The rear cover of a shop robot is a thin formed shell with no features inside. Something must locate its lower edge on the deck. Coordinates are from the robot's centre: left, then rearward.

- Cover: ABS, 3 mm thick. At this height its outside lies 309 mm rearward and 261 mm to the left, with a corner of 90 mm radius; the rear is crowned to 1,150 mm radius, and the flank to 4,000 mm. It runs from 153 mm right of centre round to the left flank, where it ends 118 mm rearward.
- Deck pins: 6 mm, standing 7 mm up, at (−70, 290), (70, 290) and (239, 170).
- The cover is set on the pins leaning out by 2 degrees, then swung upright and screwed at its top.
- It comes off for service.
- 150 a year.

Three pins need three holes that keep their place in a shell that varies as formed shells do. So I make the holes in a separate flat rib, and bond it into the cover in a fixture that holds it by those same holes. The shell's own error then goes into the glue line, which has room for 0.5 mm of it.

ABS bonds well to the ABS cover and moves with it as it warms. The rib is routed from 6 mm sheet, since a laser would melt the edge of ABS this thick and give off toxic fumes. Its outer edge follows the cover's inside with 0.55 mm for a gap-filling adhesive at the tighter face. A formed shell of this size can well be 0.5 mm out, and with a close gap of 0.05 mm it would foul the rib in the fixture by 0.45 mm where it lies inward. The rib sits 0.5 mm above the deck, so the 7 mm pins pass through it.

It is about 22.5 mm wide. That leaves at least 4 mm of material inside each hole.

The holes are 6.8 mm. Leaning by 2 degrees uses up 6 × tan 2° = 0.2 mm of the play, and the rest covers the spread of three pins.

CAD program (CadQuery, mm):

```python
"""Rear foot rib.

x points left and y rearward from the robot's centre; z is the height above the ground, with the deck's top at 298.
"""

import math
import cadquery as cq

FRONT, REAR = -1, 1
FAR = 600  # a cut that runs out of the piece
HEIGHT = 2000
WALL = 3
SEAM = 1
BODY = ((260, 262, -303, 311, 55, 92), (480, 250, -282, 294, 51, 80), (680, 230, -254, 266, 47, 67), (1010, 182, -190, 204, 42, 48))
FRONT_CROWN, REAR_CROWN, SIDE_CROWN = 1400, 1150, 4000


def row_at(rows, z):
    """A row's sizes at any height, on the smooth curve through all rows."""
    weights = [math.prod((z - b[0]) / (a[0] - b[0]) for b in rows if b is not a) for a in rows]
    return [sum(w * row[i] for w, row in zip(weights, rows)) for i in range(1, 6)]


BAND_Z = 273
BAND_H = 20
DOOR_SEAM_X = -153
BOND = 0.1
SHELL_ERROR = 0.5  # a formed cover may lie this far inward; the adhesive fills the gap
MAST_HALF = 118
FLOOR_Z, FLOOR_T = BAND_Z + BAND_H, 5
FLOOR_TOP = FLOOR_Z + FLOOR_T
RIB_T = 6
RIB_PLAY, PIN_PLAY = 0.5, 0.8  # under a cover's foot rib; round its pins
COVER_PINS = {"front": [(-70, -282), (70, -282), (-239, -170), (239, -170)], "rear": [(-70, 290), (70, 290), (239, 170)], "door": [(-243, -80), (-239, 170)]}


def plan(rows, z, inset, base, thickness):
    """A plate with the outline at height z: four crowned sides and four corner radii."""
    half, front, rear, front_r, rear_r = row_at(rows, z)

    def disc(x, y, crown):
        return cq.Workplane("XY", origin=(0, 0, base)).center(x, y).circle(crown - inset).extrude(thickness)

    return (
        disc(0, rear - REAR_CROWN, REAR_CROWN)
        .intersect(disc(0, front + FRONT_CROWN, FRONT_CROWN))
        .intersect(disc(half - SIDE_CROWN, 0, SIDE_CROWN))
        .intersect(disc(SIDE_CROWN - half, 0, SIDE_CROWN))
        .edges("|Z").filter(lambda e: e.Center().y < 0).fillet(front_r - inset)
        .edges("|Z").filter(lambda e: e.Center().y > rear / 2 and abs(e.Center().x) > half - inset - 10 or e.Center().y > rear / 2)
        .filter(lambda e: e.Center().y > 0)
        .fillet(rear_r - inset)
    )


def zone(x0=-FAR, x1=FAR, y0=-FAR, y1=FAR, z0=0, z1=HEIGHT):
    return cq.Workplane("XY", origin=(x0, y0, z0)).box(x1 - x0, y1 - y0, z1 - z0, centered=False)


def half(end, gap):
    return {"y1": -gap} if end == FRONT else {"y0": gap}


COVER_ZONES = {"front": half(FRONT, MAST_HALF), "rear": dict(x0=DOOR_SEAM_X, **half(REAR, MAST_HALF)),
               "door": dict(x1=DOOR_SEAM_X - SEAM, y0=SEAM - MAST_HALF)}


def rib(rows, z, width, limits, holes, d, thickness=RIB_T):
    """A rib that is bonded into a cover along its inner face, in a fixture that holds it by its holes."""
    narrow = min((z, z + thickness), key=lambda h: row_at(rows, h)[0])
    pins = cq.Workplane("XY", origin=(0, 0, z)).pushPoints(holes).circle(d / 2).extrude(thickness)
    return (
        plan(rows, narrow, WALL + BOND / 2 + SHELL_ERROR, z, thickness)
        .cut(plan(rows, narrow, WALL + width, z, thickness))
        .cut(pins)
        .intersect(zone(**limits))
    )


which = "rear"

result = rib(BODY, FLOOR_TOP + RIB_PLAY, 23, COVER_ZONES[which], COVER_PINS[which], 6 + PIN_PLAY)
```
